- Links the bend and turn joints of a 170 kg robot's wrist. Datum: where the bend axis (y) crosses the turn axis (z, tool at -z).
- Bend reducer: 140 mm output disc, face at y = -45, entering 4 mm; 12 M10 screws on a 104 circle, standing 13 mm out.
- Turn reducer: flange seat at z = -158, spigot 146 x 26, 16 M8 on a 168 circle. It locates its own input shaft, whose 32 x 9 bearing lies at z = -99 to -90 above a 66 mm gear.
- Motor: 130 square, face at z = -66, axis at y = 49.5, pilot 110, four M8 on a 145 circle; 39 mm pinion down to z = -116.
- Three cable clips, M6.
- Zero gauges: for the bend, an 8 mm pin through the forearm's wall, 112 from the bend axis toward the tool; for the turn, a bar with an 8 mm pin that enters from +x at z = -116 and a 5 mm pin for the tool flange's rim.
- Old grease leaves the bend reducer through an 8 mm hole in the middle of its output disc.
- Room: forearm wall at y = -99; bend reducer of radius 100 about y, from y = -68 to -95.
- Peak torque: bend 2.4 kNm, turn 1.5 kNm.
- Grease inside, dust outside. 600 a year.

Two reducers, a motor and a gear room must sit in one stiff piece at fixed angles, so I cast it in ductile iron. It is moulded on its side round one core, with 1.5° draft and 3 to 6 mm of stock, and milled from three sides.

Iron also settles the bend joint. The disc there is 26 mm thick, and 13 mm of thread is enough for an M10 in iron; aluminium would want about 20 and a thicker disc. Twelve screws at 45 kN and a friction of 0.12 carry 12 × 45 × 0.12 × 0.052 = 3.4 kNm, above the 2.4 kNm peak.

The barrel is 184 mm across. That leaves 19 mm of wall round the spigot for the M8 circle, and 7 mm to the forearm's wall.

The shaft bearing's seat is 9.5 mm deep for a 9 mm bearing. The reducer already locates the shaft, so the bearing must float. The motor stands on a shelf above the barrel, and plugs let grease in and out.

The part in FreeCAD (millimetres):

```python
"""Wrist housing."""

import math

import FreeCAD as App
import Part
from FreeCAD import Vector

DRAFTED_STOCK = 5.5
DRAFT = 1.5
END_ROOM = 0.5  # behind the bearing on a wrist reducer's input shaft: the reducer locates the shaft, and the bearing floats
PITCH = {6: 1, 8: 1.25, 10: 1.5}
CLAMP_HOLE = 6.8  # takes the screws that hold the casting on the machine's table
PLUG_D = 10
GAUGE_D = 8  # at each axis's zero a gauge joins a reamed hole here to one in the next link, and the encoder is set there: a straight pin for the bend, a bar with two pins for the turn


def polar(r, angle, about=(0, 0)):
    return about[0] + r * math.cos(math.radians(angle)), about[1] + r * math.sin(math.radians(angle))


def circle(r, count, first=0, about=(0, 0)):
    return [polar(r, first + 360 * k / count, about) for k in range(count)]


def corners(u, v, about=(0, 0), r=0):
    return [(about[0] + a * u, about[1] + b * v, r)[: 3 if r else 2] for a, b in ((1, 1), (-1, 1), (-1, -1), (1, -1))]


def spot(way, level, point=(0, 0)):
    u, v = point[:2]
    return {"X": Vector(level, u, v), "Y": Vector(u, level, v), "Z": Vector(u, v, level)}[way[-1]]


def facing(way, level, point=(0, 0)):
    """The placement at that level which looks along way, such as "-Y"."""
    return App.Placement(spot(way, level, point), App.Rotation(Vector(0, 0, 1), spot(way, -1 if way[0] == "-" else 1)))


def outline(points, axis, level, inset=0):
    """The closed profile across axis, drawn in by inset. A point's third number is its corner's radius; with an inset, the points run anticlockwise."""
    sides = [Vector(b[0] - a[0], b[1] - a[1], 0).normalize() for a, b in zip(points, points[1:] + points[:1])]
    bends = []
    for k, p in enumerate(points):
        before, after = sides[k - 1], sides[k]
        inward = Vector(-before.y - after.y, before.x + after.x, 0)
        corner = Vector(p[0], p[1], 0) + inward * (inset / (1 + before.dot(after)))
        bend = [corner]
        if len(p) > 2:
            turn = math.atan2(before.x * after.y - before.y * after.x, before.dot(after))
            r = p[2] - math.copysign(inset, turn)
            reach = r * math.tan(abs(turn) / 2)
            middle = corner + (after - before).normalize() * (r / math.cos(turn / 2) - r)
            bend = [corner - before * reach, middle, corner + after * reach]
        bends.append([spot(axis, level, (v.x, v.y)) for v in bend])
    edges = []
    for bend, following in zip(bends, bends[1:] + bends[:1]):
        if len(bend) > 1:
            edges.append(Part.Arc(*bend).toShape())
        edges.append(Part.LineSegment(bend[-1], following[0]).toShape())
    return Part.Wire(edges)


def prism(points, axis, start, end):
    """The outline at start, drawn out to end."""
    return Part.Face(outline(points, axis, start)).extrude(spot(axis, end - start))


def turned(profile, about=(0, 0)):
    """A profile of (radius, level), revolved."""
    body = Part.Face(outline(profile, "Y", 0)).revolve(Vector(0, 0, 0), Vector(0, 0, 1), 360)
    return body.translated(Vector(about[0], about[1], 0))


def placed(tool, placement):
    return tool.transformed(placement.toMatrix())


def seat(way, level, d, depth=0, at=((0, 0),), lead=0, over=12):
    """The room over a round face, pocket or bore."""
    r = d / 2
    mouth = [(r, -lead), (r + lead, 0), (r + lead, over)] if lead else [(r, over)]
    tool = turned([(0, -depth), (r, -depth), *mouth, (0, over)])
    return [placed(tool, facing(way, level, p)) for p in at]


def holes(way, level, d, depth, at, tap=0, over=0.5, frame=App.Placement()):
    """Drilled holes; tap is the thread's length."""
    r = d / 2
    core = tap_drill(d) / 2 if tap else r
    thread = [(core, -tap), (r, -tap)] if tap else []
    tool = turned([(0, -depth - 0.6 * core), (core, -depth), *thread, (r, over), (0, over)])
    return [placed(tool, frame * facing(way, level, p)) for p in at]


def tapped(way, level, d, length, at, **more):
    return holes(way, level, d, length + 3 * PITCH[d], at, length, **more)


def gauge_hole(way, level, depth, at):
    return holes(way, level, GAUGE_D, depth, [at], over=2)


def tap_drill(d):
    return {8: 6.8}.get(d) or d - PITCH[d]


def about_bend(turn):
    return App.Placement(Vector(0, 0, 0), App.Rotation(Vector(0, 1, 0), turn))


# AC servo motor 130
MOTOR_PILOT, MOTOR_PCD = 110, 145
# cycloidal reducer 200 mm
J5_CARRIER = 70
J5_BOLTS_AT = circle(52, 12, 15)
# cycloidal reducer 186 mm
J6_CASE_LEVEL, J6_SPIGOT = 46, 73
J6_CASE_AT = circle(84, 16, 11.25)
J6_CENTRES = 1.5 * (24 + 42) / 2
J6_BEARING_OUTER, J6_BEARING_W = 32, 9


def parted(points, half, edge=0):
    """A drafted body on both sides of the parting, which lies at x = 0, with rounded far edges."""
    bodies = []
    for end in (half, -half):
        far = outline(points, "X", end, half * math.tan(math.radians(DRAFT)))
        body = Part.makeLoft([outline(points, "X", 0), far], True, True)
        if edge:
            body = body.makeFillet(edge, [e for e in body.Edges if all(abs(v.X - end) < 0.001 for v in e.Vertexes)])
        bodies.append(body)
    return bodies[0].fuse(bodies[1])


J5_FACE = -45
J5_GAUGE_R = 112
J6_FACE, BARREL_R = -204, 92
J6_SEAT = J6_FACE + J6_CASE_LEVEL
J6_MOTOR_AT, J6_MOTOR_FACE = (0, J6_CENTRES), -66
J6_GEAR = (-116, -101)
WRIST_DISC_R, WRIST_DISC_IN = 81, -19
WRIST_DISC_MID = -32
SHELF_HALF, SHELF_OUT = 70, 120  # the shelf on which the turn motor stands
J6_GAUGE_UP = -116
WRIST_CLIPS = [(0, 0), (-55, 0), (90, 70)]  # on the disc's rim: the turn from its top about J5, and the way down its straight side
WRIST_CLAMPS = [(x, y) for x, y in J6_CASE_AT if abs(x) > 80 or y < -80]  # these screw holes run through
WRIST_CUTS = [
    *seat("-Z", J6_SEAT, 2 * BARREL_R + 12, over=8),  # turn case face
    *seat("-Z", J6_SEAT, 2 * J6_SPIGOT, 32, lead=1, over=1),  # turn case spigot
    *seat("-Z", J6_GEAR[1] + 2, J6_BEARING_OUTER, J6_BEARING_W + END_ROOM, lead=0.5, over=3),  # bearing seat
    *seat("-Z", J6_GEAR[1] + 11 + END_ROOM, 26, 1, over=0.5),  # relief for the inner ring
    prism(corners(82, 72, (0, 55), 11), "Z", J6_MOTOR_FACE, J6_MOTOR_FACE + 8),  # turn motor face
    *seat("+Z", J6_MOTOR_FACE, MOTOR_PILOT, 7, [J6_MOTOR_AT], 1, 1),  # turn motor pilot
    *seat("-Y", J5_FACE - 4, 2 * WRIST_DISC_R + 8, over=8),  # bend face
    *seat("-Y", J5_FACE - 4, 2 * J5_CARRIER, 4, lead=1, over=1),  # bend carrier seat
]
WRIST_HOLES = [
    *tapped("-Z", J6_SEAT, 8, 18, J6_CASE_AT),  # turn case screws
    *tapped("+Z", J6_MOTOR_FACE, 8, 14, circle(MOTOR_PCD / 2, 4, 45, J6_MOTOR_AT)),  # turn motor screws
    *tapped("-Y", J5_FACE, 10, 16, J5_BOLTS_AT),  # bend carrier screws
    *holes("+Y", 104, PLUG_D, 32, [(0, -100)], 14, over=8),  # turn grease inlet
    *holes("-X", -70, PLUG_D, 65, [(68, -95)], 14),  # turn grease vent
    *holes("-X", -WRIST_DISC_R, PLUG_D, WRIST_DISC_R, [(WRIST_DISC_MID, 0)], 13, over=2),  # bend grease outlet
    *holes("-Y", J5_FACE, 6, WRIST_DISC_MID - J5_FACE, [(0, 0)]),  # way to the outlet
    *gauge_hole("-Y", -BARREL_R, 12, (0, -J5_GAUGE_R)),
    *gauge_hole("+X", BARREL_R, 12, (0, J6_GAUGE_UP)),
]
for turn, down in WRIST_CLIPS:  # clip screws
    WRIST_HOLES += tapped("+Z", WRIST_DISC_R + 3, 6, 10, [(down, WRIST_DISC_MID)], frame=about_bend(turn))
WRIST_CLAMPING = holes("-Z", J6_SEAT, CLAMP_HOLE, 58, WRIST_CLAMPS)


def wrist_core():
    return [
        turned([(0, -205), (66, -205), (70, J6_SEAT - 8), (70, J6_SEAT + 29, 3), (38, J6_SEAT + 29), (37, J6_GEAR[1] + 2, 3), (0, J6_GEAR[1] + 2)]),
        turned([(0, -135), (24, -135), (24, -80), (34, -70), (34, -58), (30, -25), (0, -25)], J6_MOTOR_AT),
    ]


def wrist_casting():
    barrel = Part.makeCylinder(BARREL_R, 100, Vector(0, 0, -180))
    barrel = barrel.common(parted(corners(100, 30, (0, J6_SEAT - DRAFTED_STOCK + 30)), 95))

    # the neck runs on past the shelf's end, which is then trimmed to its own drafted outline
    # the hair's radius in the hollow corner opens into a cone with the draft
    neck = [(-44, -130), (60, -150), (100, -112, 30), (104, -92, 0.01), (SHELF_OUT + 16, -80), (SHELF_OUT + 16, J6_MOTOR_FACE + 5), (-44, J6_MOTOR_FACE + 5)]
    shelf_end = [(-60, -170), (112, -170), (112, -89), (SHELF_OUT, -86, 3), (SHELF_OUT, -50), (-60, -50)]
    neck = parted(neck, SHELF_HALF, 5).common(parted(shelf_end, SHELF_HALF + 5))
    neck = neck.common(prism(corners(72, 90, (0, 32), 22), "Z", -170, -50))

    cheek = prism([(WRIST_DISC_R, -140), (WRIST_DISC_R + 0.1, WRIST_DISC_R, WRIST_DISC_R), (-WRIST_DISC_R - 0.1, WRIST_DISC_R, WRIST_DISC_R), (-WRIST_DISC_R, -140)], "Y", -60, 0)
    cheek = cheek.common(parted([(J5_FACE - 10, -128), (WRIST_DISC_IN, -128), (WRIST_DISC_IN, 90), (J5_FACE - 10, 90)], 90))
    cheek = cheek.common(Part.makeCylinder(BARREL_R - 1, 270, Vector(0, 0, -170)))

    casting = barrel.fuse(neck).fuse(cheek).removeSplitter()
    for turn, down in WRIST_CLIPS:  # pads for the cables' clips
        pad = prism([(down + x, WRIST_DISC_R + z) for x, z in ((-19, -7), (19, -7), (10, 3), (-10, 3))], "Y", WRIST_DISC_MID - 10, WRIST_DISC_MID + 10)
        casting = casting.fuse(placed(pad, about_bend(turn)))
    return casting.removeSplitter().cut(wrist_core()).removeSplitter()


wrist = wrist_casting().cut(WRIST_CLAMPING + WRIST_CUTS + WRIST_HOLES)

result = wrist.removeSplitter()
Part.show(result)
```
